Fixed axle for a gearless hub-motor wheel on a 188 kg floor robot, two per robot, 3,000 a year. Positions in mm outward from the robot's middle plane.

The frame is an 8 mm rail, 190 to 198, with a 20.3 hole that has flats 17.2 apart. An M20 × 1.5 nut, 18 high, and a 3 mm washer go inside it. A brake with a 44 bore centres on the axle from 198. Then come a 30 mm shaft seal at 223.5 to 228.5, a 6005 bearing at 229 to 241 that locates the wheel, with a circlip, the motor's stator at 247 to 263 (bore 22, flats 19 apart), and a floating 6002 at 279 to 288.

A 9 mm cable enters from the inner end, and its wires must come out just beyond the stator. The tyre's middle is at 256.5: 922 N, with shocks. Motor torque peaks at 20 N m. It gets wet.

All seats are round and in line, so the axle is turned from 42CrMo4 bar in two chuckings, then milled for its flats and zinc plated, with both bearing seats masked: even 5 µm of zinc would add 10 µm to their diameters and take up the 6002's clearance.

The stud passes the rail with flats 17 mm apart; they, not nut friction, hold the 20 N m. A 44 mm flange bears on the rail and centres the brake. From there the diameters only step down outward, 30, 25, 22 and 15 mm, so seal, bearings and stator slide on from the outer end.

The 6005 sits tight at 25.01 mm between a shoulder and the circlip groove. The 6002's seat is 14.99 mm, so that bearing can slide. Two flats, 19 mm apart, take the stator's torque.

An 11 mm bore carries the cable to 275 mm, and a 9 mm side hole at 269.5 mm lets the wires out.

At the rail, 922 N × 58.5 mm = 54 N m. The bored, flatted 20 mm stud has 701 mm³: 77 MPa. A sharp corner between stud and flange would about triple that, to 230 MPa: a shock of three times the load would pass the steel's yield of some 650 MPa, and repeated shocks could start a crack. So the stud's root has a 1 mm radius, which holds the peak to about 2.2 times, 170 MPa: a shock of three times the load then gives 510 MPa, and yield comes at 3.8 times.

The rail's hole leaves only 0.15 mm round the stud, so the radius lies beyond the rail, in a groove in the flange's face, 1.2 mm deep and 26.4 mm across. The flats face fore and aft, and their square ends see at most 41 MPa of this bending, some 120 MPa even when tripled.

The model, in OpenSCAD:

```openscad
// Wheel axle.

$fn = 96;
eps = 0.01;

SIDES = [-1, 1];  // left, right

RAIL_Y = 190;
RAIL_T = 8;
STUD_D = 20;
AXLE_FLATS = 17;
AXLE_SEAT = RAIL_Y + RAIL_T;
INNER_BEARING = [25, 47, 12, 229];
SHAFT_GRIP = 0.01;
STATOR_GRIP = 0.04;
NOSE_SEAT = 14.99;  // g6: the 6005 locates the wheel between shoulders and circlips, and the 6002 floats
STATOR_D = 22;
STATOR_FLATS = 19;
STUD_END = 166;
FLANGE_D = 44;
STATOR_SEAT = [247, 263];
CLIP_Z = INNER_BEARING[3] + INNER_BEARING[2];
SHAFT_GROOVE = [23.9, CLIP_Z, CLIP_Z + 1.3];
ROOT_R = 1;  // the stud's root is rounded in a groove in the flange's face, clear of the rail
ROOT_DEPTH = 1.2;

// Profiles as [diameter, z]
AXLE_STUD = [
    [STUD_D - 1.6, STUD_END],
    [STUD_D, STUD_END + 0.8],
    for (a = [180 : -7.5 : 90])
        [STUD_D + 2 * ROOT_R * (1 + cos(a)), AXLE_SEAT + ROOT_DEPTH - ROOT_R * (1 - sin(a))],
    [STUD_D + 4, AXLE_SEAT + ROOT_DEPTH],
    [STUD_D + 4 + 2 * ROOT_DEPTH, AXLE_SEAT],
    [FLANGE_D - 1, AXLE_SEAT],
    [FLANGE_D - 0.05, AXLE_SEAT + 0.5]
];
AXLE_NOSE = [
    [FLANGE_D - 0.05, 206],
    [33, 206],
    [30, 207.5],
    [30, 228.5],
    [29, 229],
    [25 + SHAFT_GRIP, 229],
    [25 + SHAFT_GRIP, STATOR_SEAT[0] - 0.4],
    [24.2, STATOR_SEAT[0]],
    [STATOR_D + STATOR_GRIP, STATOR_SEAT[0]],
    [STATOR_D + STATOR_GRIP, STATOR_SEAT[1] - 0.5],
    [STATOR_D - 1, STATOR_SEAT[1]],
    [STATOR_FLATS - 0.4, STATOR_SEAT[1]],
    [STATOR_FLATS - 0.4, 278],
    [NOSE_SEAT, 278],
    [NOSE_SEAT, 287.5],
    [14, 288]
];
AXLE_BORE = 11;
AXLE_BORE_END = 275;
LEAD_Z = 269.5;
LEAD_HOLE = 9;

module block(x0, x1, y0, y1, z0, z1) {
    translate([min(x0, x1), min(y0, y1), min(z0, z1)])
        cube([abs(x1 - x0), abs(y1 - y0), abs(z1 - z0)]);
}

// A body of revolution about z through corners [diameter, z].
module turned(corners) {
    rotate_extrude()
        polygon([for (c = corners) [c[0] / 2, c[1]]]);
}

module sleeve(d, bore_d, z0, z1) {
    turned([[bore_d, z0], [d, z0], [d, z1], [bore_d, z1]]);
}

module axle() {
    difference() {
        turned(concat([[0, STUD_END]], AXLE_STUD, AXLE_NOSE, [[0, AXLE_NOSE[len(AXLE_NOSE) - 1][1]]]));

        turned([[0, STUD_END - eps], [AXLE_BORE, STUD_END - eps], [AXLE_BORE, AXLE_BORE_END], [0, AXLE_BORE_END + 2]]);

        translate([0, 0, LEAD_Z])
            rotate([-90, 0, 0])
                cylinder(d = LEAD_HOLE, h = 14);

        sleeve(30, SHAFT_GROOVE[0], SHAFT_GROOVE[1], SHAFT_GROOVE[2]);

        // these flats hold the motor's torque in the rail
        for (s = SIDES)
            block(s * AXLE_FLATS / 2, s * 11, -6, 6, STUD_END - eps, AXLE_SEAT);

        // and these take it from the stator
        for (s = SIDES)
            block(s * STATOR_FLATS / 2, s * 14, -12, 12, STATOR_SEAT[0], STATOR_SEAT[1] + eps);
    }
}

axle();
```
